The fermenter's mixing discs hang on this shaft, which also takes air down to a sparger at its end. It moves 3 mm up and down at up to 20 Hz, with at most 36 N along it.

At the top it enters a 316L socket, 6.1 mm wide and 6 mm deep, and is joined there for good. All depths are from the socket's floor, which has a 4 mm air hole.

Three silicone discs have hubs 12 mm long with a 4.6 mm bore, centred at 150.8, 205.8 and 260.8 mm. The silicone sparger has the same bore and starts at 269.8 mm. Its air holes lie at 281.8 and 284.3 mm and must stay open. Discs and sparger are pushed on from below by hand, without tools or glue, and must not creep along the shaft.

Air flow is up to 4 L/min. The shaft stands in culture for weeks and is steamed at 121 °C. Plan for 200 a year.

A stock tube does nearly all of this: 6 mm outside with a 1 mm wall, in 316L for the culture and the weld. It is sawn to 280 mm, which ends it 1.8 mm above the sparger's upper row of holes. Through the 4 mm bore, 4 L/min flows at 66,700 mm³/s / 12.6 mm² = 5.3 m/s.

The silicone parts need stops against creeping, so four grooves are ground to 5.2 mm. Three are 12 mm long, exactly a disc's hub. The hubs' 4.6 mm bores stretch by 13% in them and grip, while the 0.4 mm shoulders take the push of each stroke. The fourth groove holds the sparger, and the last 3 mm of the tube keep their full diameter as a hook inside it.

Under a groove the wall is still 0.6 mm, or 8.7 mm² of steel. The 36 N load gives 36 / 8.7 = 4 MPa there, so the grooves cost no strength that matters.

The part in CadQuery (millimetres):

```python
"""Shaft, upright: z = 0 is its lower end, in the sparger, and the socket's floor is at z = 280, so a depth in the brief is 280 - z.
The names in _Z and DISCS are heights in the fermenter, where the shaft's lower end is at SHAFT_Z = 128.8; take that off first."""

import cadquery as cq

CORE_Z = 413
MEMBRANE_GAP = 1.2
SHAFT_D = 6
SHAFT_L = 280
SPARGER_Z = 121
DISC_Z = 148
DISC_PITCH = 55
RETAINER_Z, DISCS = CORE_Z - MEMBRANE_GAP, [DISC_Z + k * DISC_PITCH for k in range(3)]
SHAFT_Z = RETAINER_Z - 3 - SHAFT_L
HUB_SEAT = 5.2
HUB_SEATS = [(3, SPARGER_Z + 18 - SHAFT_Z)] + [(z - 6 - SHAFT_Z, z + 6 - SHAFT_Z) for z in DISCS]

shaft = cq.Workplane("XY").circle(SHAFT_D / 2).circle(SHAFT_D / 2 - 1).extrude(SHAFT_L)

for start, end in HUB_SEATS:  # the silicone hubs snap into these
    groove = (
        cq.Workplane("XY", origin=(0, 0, start))
        .circle(SHAFT_D)
        .circle(HUB_SEAT / 2)
        .extrude(end - start)
    )
    shaft = shaft.cut(groove)

result = shaft
```
